Three hundred of these are needed a year, two per grill, to guide a catch pan that draws out to the front. Heights are from the bench, lengths forward from the front face of a cross beam. The pan's floor lies at 62 mm and reaches from 3 to 360 mm. Under it hang three buttons a side, at 12, 132 and 252 mm, with 10 mm necks and 24 mm heads whose tops are 2.5 mm below the floor. A water drawer slides between the two guides, whose inner faces are 346 mm apart; the buttons' centres lie 20.5 mm inside those faces. The beam is 130 mm deep, its underside is at 54 mm, and each flange has a notch up to 62 mm, from 2.2 mm outside to 15.2 mm inside the face. Each guide carries 100 N, among hot fat and wash water.

The pan needs a surface to slide on and an edge to hold it down when it hangs out to the front. A Z section gives both. I fold it from 2 mm stainless steel 304: a foot 15 mm wide on the bench, an upright web, and a top flange that reaches 15 mm inward with its upper face at 62 mm.

The flange's edge is 0.5 mm from the buttons' necks, so it guides the pan sideways. The heads run 6.5 mm under it with 0.5 mm of play in height, and the pan can't tip while two buttons a side are held.

The piece is 412 mm long. It starts 276 mm in front of the beam, which covers the foremost button, and ends 6 mm behind the rear flange, so both flanges hold it. The section is the same from end to end, so one piece turned half round serves the other side.

CAD program (build123d, mm):

```python
"""Runner, as it stands on the left. x runs inward from the web's inner face, z up from the bench, and y back from the middle of its length, 70 in front of the beam.
BEAM_Y1, RUNNER_Y0 and RUNNER_Y1 count back from a plane 265 in front of the beam."""

import math
from build123d import *

Z = Vector(0, 0, 1)
BEAM_Y1 = 395
RUNNER_Y0 = -11
RUNNER_FOOT = 15
RUNNER_T = 2
RUNNER_Y1 = BEAM_Y1 + 6
PAN_Z0 = 62


def tand(angle):
    return math.tan(math.radians(angle))


def lengthwise(section, y0, y1):
    return [[(a[0], y0, a[1]), (b[0], y0, b[1]), (b[0], y1, b[1]), (a[0], y1, a[1])] for a, b in zip(section, section[1:])]


def folded(t, inward, *panels):
    """Sheet of thickness t, bent to an inside radius of t wherever two panels share an edge, with reliefs where a flange ends inside the blank.
    The panels' corners lie on one face of the sheet; inward points from the first panel into the metal."""
    rings = [[Vector(p) for p in panel] for panel in panels]
    sides = lambda ring: list(zip(ring, ring[1:] + ring[:1]))
    normal = lambda ring: sum((a.cross(b) for a, b in sides(ring)), Vector()).normalized()
    if normal(rings[0]).dot(inward) < 0:
        rings[0].reverse()
    bends, reached = [], [0]
    for i in reached:
        for j in [k for k in range(len(rings)) if k not in reached]:
            for (a, b), (c, d) in [(p, q) for p in sides(rings[i]) for q in sides(rings[j])]:
                way = (b - a).normalized()
                spans = [(0, (b - a).length), sorted((p - a).dot(way) for p in (c, d))]
                if j not in reached and all((p - a).cross(way).length < 1e-4 for p in (c, d)) and min(s[1] for s in spans) - max(s[0] for s in spans) > t:
                    if (d - c).dot(way) > 0:
                        rings[j].reverse()
                    reached.append(j)
                    bends.append((i, j, a, way, spans))
    faces, arcs = [Face(Wire.make_polygon(ring)) for ring in rings], []
    for i, j, a, way, spans in bends:
        into = [normal(rings[i]).cross(way), way.cross(normal(rings[j]))]
        angle, hollow = 180 - into[0].get_angle(into[1]), into[1].dot(normal(rings[i])) > 0
        setback = (2 * t if hollow else t) * tand(angle / 2)
        lo, hi = max(s[0] for s in spans), min(s[1] for s in spans)
        for k, away, span in zip((i, j), into, spans):
            strip = lambda s0, s1, deep: Face(Wire.make_polygon([a + way * s + away * h for s, h in ((s0, -0.01), (s1, -0.01), (s1, deep), (s0, deep))]))
            cuts = [strip(lo, hi, setback)]
            for end, own, out in ((lo, span[0], -1), (hi, span[1], 1)):
                inside = abs(own - end) > 4 * t
                cuts.append(strip(end, end + out * (1.5 * t if inside else abs(own - end) + 2.5 * setback), setback + t * inside))
            faces[k] = max(ShapeList(faces[k].cut(*cuts).faces()), key=lambda f: f.area)
        arcs.append((i, j, a, way, into, angle, hollow, setback, lo, hi))
    with BuildPart() as sheet:
        solids = [Solid.extrude(face, normal(ring) * t) for face, ring in zip(faces, rings)]
        for i, j, a, way, into, angle, hollow, setback, lo, hi in arcs:
            for k, away in zip((i, j), into):
                on_line = [(Vector(v) - a).dot(way) for v in faces[k].vertices() if abs((Vector(v) - a).dot(away) - setback) < 1e-4]
                lo, hi = max(lo, min(on_line)), min(hi, max(on_line))
            start, up = a + into[0] * setback, normal(rings[i])
            section = Face(Wire.make_polygon([start + way * s + up * h for s, h in ((lo, 0), (hi, 0), (hi, t), (lo, t))]))
            solids.append(Solid.revolve(section, angle, Axis(start + up * (2 * t if hollow else -t), way if not hollow else -way)))
        add(solids[0].fuse(*solids[1:]))
    return sheet.part


half = (RUNNER_Y1 - RUNNER_Y0) / 2

result = folded(RUNNER_T, Z, *lengthwise([(-RUNNER_FOOT, 0), (0, 0), (0, PAN_Z0 - RUNNER_T), (RUNNER_FOOT, PAN_Z0 - RUNNER_T)], -half, half))
```
